- This bar moves a load of 30 kg to and fro in a linear actuator, and lifts it when mounted upright. A load across the bar needs an outside guide. Peak force along the bar: 450 N.
- Travel: 200 mm each way from its middle position. The machine's limit switches end it, and must trip early by the brake's overrun: 5 mm, or 9 mm where the load is being lowered. There is no end stop, and beyond its travel the bar runs out of mesh.
- Datum: the pinion's axis, at X 0. Two bronze bushes of 20 mm bore, which close by about 0.04 mm when pressed in, reach from X -40.5 to -9.5 and from 10.7 to 41.7.
- At both ends of travel the bar must still overlap its bush by 10 mm.
- Pinion: 17 teeth, module 1.25, 20°, profile shift +0.5, 18 mm wide, axis 20 mm from the bar's. Its teeth alone keep the bar from turning.
- The bar is fed into mesh from one side at assembly.
- Loads screw on with M8 at either end, and the fitter must be able to hold the bar while tightening. The fitting on the bar's end is a stand-off, 18 mm across at most over its first 25 mm.
- Open to workshop air, greased.
- 5,000 a year.

The length follows from travel and guidance: 2 × (200 + 10.7 + 10) = 441.4 mm, so 441.5 mm. At the ends of travel the bar's end then lies up to 21 mm inside its bush, so a wide load screwed flat to it would strike the bush: hence the stand-off. The diameter is 19.92 mm, which leaves about 0.04 mm of play in the pressed bushes.

I use 42CrMo4 bought as bar tempered to 30 HRC. It sees no heat after that, so it is not bowed by a quench. The price is teeth softer than a hardened pinion's. At 450 N on a tooth's tip the root sees 450 × 2.77 × 6 / (13.8 × 3.05²) = 58 MPa, so strength isn't the limit.

The 112 gaps run from end to end, and the end teeth are no thicker than the rest, so the bar can feed into the pinion. Both ends have M8 threads 15 mm deep, with 3.2 mm of steel between thread and tooth root. Flats 17 mm apart at one end take a spanner.

The model, in build123d:

```python
"""Rack."""

from functools import cache
from math import cos, degrees, pi, radians, tan
from typing import NamedTuple
from build123d import *

PITCHES = {3: 0.5, 4: 0.7, 5: 0.8, 8: 1.25}  # ISO coarse threads


class Gear(NamedTuple):
    module: float
    teeth: int
    shift: float
    helix: float = 0

    @property
    def pitch_r(self):
        return self.module * self.teeth / cos(radians(self.helix)) / 2

    @property
    def tip_r(self):
        return self.pitch_r + self.module * (1 + self.shift)

    @property
    def root_r(self):
        return self.pitch_r - self.module * (1.25 - self.shift)

    @property
    def twist(self):
        """Degrees that a tooth turns in one millimetre of face."""
        return degrees(tan(radians(self.helix)) / self.pitch_r)


PRESSURE_ANGLE = 20
BACKLASH = 0.08  # times the module; the rack's gaps are wider by half of it
RACK_PINION = Gear(1.25, 17, 0.5)
RACK_D = 20
RACK_PLAY = 0.08  # half of it is left once the bushes are pressed in
RACK_L = 441.5  # its end teeth are no thicker than the others, so that it feeds into mesh
RACK_GAPS = 112
RACK_PITCH = pi * RACK_PINION.module
RACK_PITCH_LINE = RACK_D / 2 - RACK_PINION.module
RACK_CHAMFER = 1
FLATS_AF, FLATS_L = 17, 10  # for a 17 mm spanner
END_THREAD, END_THREAD_L, END_DRILL_L, END_SINK_D = 8, 15, 20, 10  # M8 for the load
TOP = (Align.CENTER, Align.CENTER, Align.MAX)


def slope(angle):
    return tan(radians(angle))


def radial(r, angle, z):
    """A place on a cylinder, with its z pointing outward."""
    return Rot(0, 0, angle) * Pos(r, 0, z) * Rot(0, 90, 0)


def tapped(d, length, drilled):
    """A blind tapped hole that goes down from z = 0."""
    with BuildPart() as hole:
        Cylinder(d / 2, length, align=TOP)
        Cylinder(round(d - PITCHES[d], 1) / 2, drilled, align=TOP)
    return hole.part


RACK_GAP_XS = [(k - (RACK_GAPS - 1) / 2) * RACK_PITCH for k in range(RACK_GAPS)]


@cache
def make_rack():
    """Origin in the middle of its axis; the teeth look toward -Y."""
    m, r = RACK_PINION.module, (RACK_D - RACK_PLAY) / 2
    width = lambda y: (RACK_PITCH + BACKLASH * m) / 4 + (y - RACK_PITCH_LINE) * slope(PRESSURE_ANGLE)
    root, clear = RACK_PITCH_LINE - 1.25 * m, RACK_D / 2
    with BuildPart() as rack:
        Cylinder(r, RACK_L, rotation=(0, 90, 0))
        chamfer(rack.edges().filter_by(GeomType.CIRCLE), RACK_CHAMFER)
        with BuildSketch():
            with Locations(*[(x, 0) for x in RACK_GAP_XS]):
                Polygon((-width(clear), -clear), (width(clear), -clear), (width(root), -root), (-width(root), -root), align=None)
        extrude(amount=RACK_D / 2, both=True, mode=Mode.SUBTRACT)
        with Locations(*[(RACK_L / 2 - FLATS_L / 2, 0, side * (FLATS_AF + RACK_D) / 2) for side in (-1, 1)]):
            Box(FLATS_L, RACK_D, RACK_D, mode=Mode.SUBTRACT)
        with Locations(radial(RACK_L / 2, 0, 0), radial(RACK_L / 2, 180, 0)):
            add(tapped(END_THREAD, END_THREAD_L, END_DRILL_L), mode=Mode.SUBTRACT)
            Cone(END_THREAD / 2, END_SINK_D / 2, (END_SINK_D - END_THREAD) / 2, align=TOP, mode=Mode.SUBTRACT)
    return rack.part


result = make_rack()
```
